A running robot carries its lidar and satellite antenna on a short mast above the shoulders. This part joins the mast to the shoulder plate. Datum: the mast's axis on top of that plate; y points back.

- The shoulder plate has M5 threads at x ±53, y −50 and +48.
- The mast's neck stands on top with a ring 76 mm across. Four long M4 screws on a 64 mm circle, at 45° to x and y, hold the whole mast, and they enter from below.
- The screws' heads may not touch the shoulder plate.
- Sensor cables run down the middle; allow at least 45 mm.
- A white cover surrounds the part. Its opening is 126 mm wide and runs from y −61 to +57, with 10 mm corner radii. No wide gap should show.
- The mast weighs 1.2 kg with its centre about 140 mm up. Take 5 g in any direction, which is 59 N and 8 N m.
- 50 a year, outdoors.

The load is small: 8 N m over screws 98 mm apart is about 80 N a pair. The outline and the screw heads decide this part.

It is a 124 × 116 mm plate with 9 mm corners, so an even gap of 1 mm remains to the cover. It is 10 mm thick. The long M4 screws need 5 mm of counterbore below for their heads and 5 mm of metal above to pull on.

That thickness is only needed at the screws. A pocket from below leaves a 3 mm top and a 3 mm rim, with 14 mm bosses at the corner screws and a 76 mm ring directly under the neck. That ring backs the neck's edge and gives the long screws a solid seat.

A 52 mm hole passes the cables. One block of 6061-T6, milled from two sides, is enough at this stress, and the visible top edge has a 2 mm chamfer. It is anodised black.

The part in build123d (millimetres):

```python
"""Mast foot. The top of the shoulder plate, the brief's datum, lies at z = 504 here."""

import math
from dataclasses import dataclass
from build123d import *

PITCH = {2: 0.4, 2.5: 0.45, 3: 0.5, 4: 0.7, 5: 0.8, 6: 1, 8: 1.25}
CLEARANCE = {2: 2.4, 2.5: 2.9, 3: 3.4, 4: 4.5, 5: 5.5, 6: 6.6, 8: 9}
HEAD = {2: 3.8, 2.5: 4.5, 3: 5.5, 4: 7, 5: 8.5, 6: 10, 8: 13}
Z = Vector(0, 0, 1)
CUT = Mode.SUBTRACT


def spot(origin, z_dir, x_dir=None):
    return Plane(origin, x_dir=x_dir, z_dir=z_dir).location


def polar(diameter, angle):
    return diameter / 2 * math.cos(math.radians(angle)), diameter / 2 * math.sin(math.radians(angle))


def around(count, first=0):
    return [first + 360 * k / count for k in range(count)]


def level(z):
    return Plane.XY.offset(z)


def closed(plane, corners):
    """A face through corners, each given as one point, two points of a chamfer or three of an arc."""
    edges = []
    for here, onward in zip(corners, corners[1:] + corners[:1]):
        if len(here) > 1:
            edges.append(Edge.make_three_point_arc(*here) if len(here) == 3 else Edge.make_line(*here))
        if (onward[0] - here[-1]).length > 1e-6:
            edges.append(Edge.make_line(here[-1], onward[0]))
    face = Face(Wire(edges))
    return plane * (face if face.normal_at().Z > 0 else -face)


def outline(plane, points, chamfers=False):
    """A polygon of (u, v) or (u, v, size); size is the corner's radius, or its chamfer."""
    corners = []
    for before, point, after in zip(points[-1:] + points[:-1], points, points[1:] + points[:1]):
        at, size = Vector(*point[:2]), point[2] if len(point) > 2 else 0
        back, on = ((Vector(*p[:2]) - at).normalized() for p in (before, after))
        half = math.radians(back.get_angle(on)) / 2
        if not size:
            corners.append([at])
        elif chamfers:
            corners.append([at + back * size, at + on * size])
        else:
            crown = at + (back + on).normalized() * (size / math.sin(half) - size)
            corners.append([at + back * (size / math.tan(half)), crown, at + on * (size / math.tan(half))])
    return closed(plane, corners)


def oblong(plane, u0, u1, v0, v1, r=0):
    return outline(plane, [(u0, v0, r), (u1, v0, r), (u1, v1, r), (u0, v1, r)])


def disc(plane, u, v, d):
    return plane * Pos(u, v) * Face(Wire.make_circle(d / 2))


def pocket(plane, sketch, radius=5.5):
    """What a cutter of that radius reaches of a sketch drawn in XY."""
    return plane * Face(sketch.faces().sort_by(SortBy.AREA)[-1].outer_wire().offset_2d(-radius).offset_2d(radius))


def half_section(points, plane=Plane.XZ):
    """Half the section of a turned shape, from (diameter, z) or (diameter, z, chamfer)."""
    return outline(plane, [(p[0] / 2, *p[1:]) for p in points], chamfers=True)


def cut_turned(spots, points):
    """Cuts the turned shape at every spot."""
    with Locations(*spots):
        add(Solid.revolve(half_section(points), 360, Axis.Z), mode=CUT)


def bore(spots, d, depth, lead_in=0):
    mouth = [(d + 2 * lead_in, 0), (d, -lead_in)] if lead_in else [(d, 0)]
    cut_turned(spots, [(0, 0), *mouth, (d, -depth), (0, -depth)])


@dataclass(frozen=True)
class Screws:
    """Like screws. A spot lies under the head, with the shank along its -z; grip is what the screw passes before its thread."""

    kind: str
    d: float
    length: int
    grip: float
    spots: list

    @property
    def name(self):
        return f"{self.kind} M{self.d}x{self.length}"

    def threads(self, depth):
        """The tapped holes of a bought part that takes these screws."""
        ends = lambda at: [tuple((at * Pos(0, 0, -z)).position) for z in (self.grip, self.grip + depth)]
        return [{"male": False, "d": self.d, "pitch": PITCH[self.d], "from": ends(at)[0], "to": ends(at)[1]} for at in self.spots]


def pass_holes(screws, counterbore=0):
    d, head = CLEARANCE[screws.d], HEAD[screws.d] + 1
    if screws.kind == "Sunk screw":
        head = 2.24 * screws.d
        mouth = [(0, 1), (head + 2, 1), (d, (d - head) / 2)]
    else:
        mouth = [(0, counterbore), (head, counterbore), (head, 0), (d, 0)] if counterbore else [(0, 0), (d, 0)]
    cut_turned(screws.spots, [*mouth, (d, -screws.grip), (0, -screws.grip)])


TOP_Z = (496, 504)
MAST_FOOT_T = 10
MAST_FOOT_SCREWS = Screws("Screw", 5, 16, MAST_FOOT_T, [Pos(x, y, TOP_Z[1] + MAST_FOOT_T) for x in (-53, 53) for y in (-50, 48)])
NECK_Z = (TOP_Z[1] + MAST_FOOT_T, 570)
MAST_PLATE_T = 5
RISER_Z = NECK_Z[1] + MAST_PLATE_T
NECK_SCREWS = Screws("Screw", 4, 75, RISER_Z - TOP_Z[1] - 5, [spot((*polar(64, a), TOP_Z[1] + 5), -Z) for a in around(4, 45)])

with BuildPart() as foot:
    extrude(oblong(level(TOP_Z[1]), -62, 62, -60, 56, 9), MAST_FOOT_T)
    chamfer(foot.faces().sort_by(Axis.Z)[-1].edges(), 2)
    bore([Pos(0, 0, NECK_Z[0])], 52, MAST_FOOT_T)
    hollow = oblong(Plane.XY, -59, 59, -57, 53)
    for at in MAST_FOOT_SCREWS.spots:
        hollow -= disc(Plane.XY, at.position.X, at.position.Y, 14)
    extrude(pocket(level(TOP_Z[1]), hollow, 6.5) - disc(level(TOP_Z[1]), 0, 0, 76), 7, mode=CUT)
    pass_holes(MAST_FOOT_SCREWS)
    pass_holes(NECK_SCREWS, counterbore=5)

result = foot.part
```
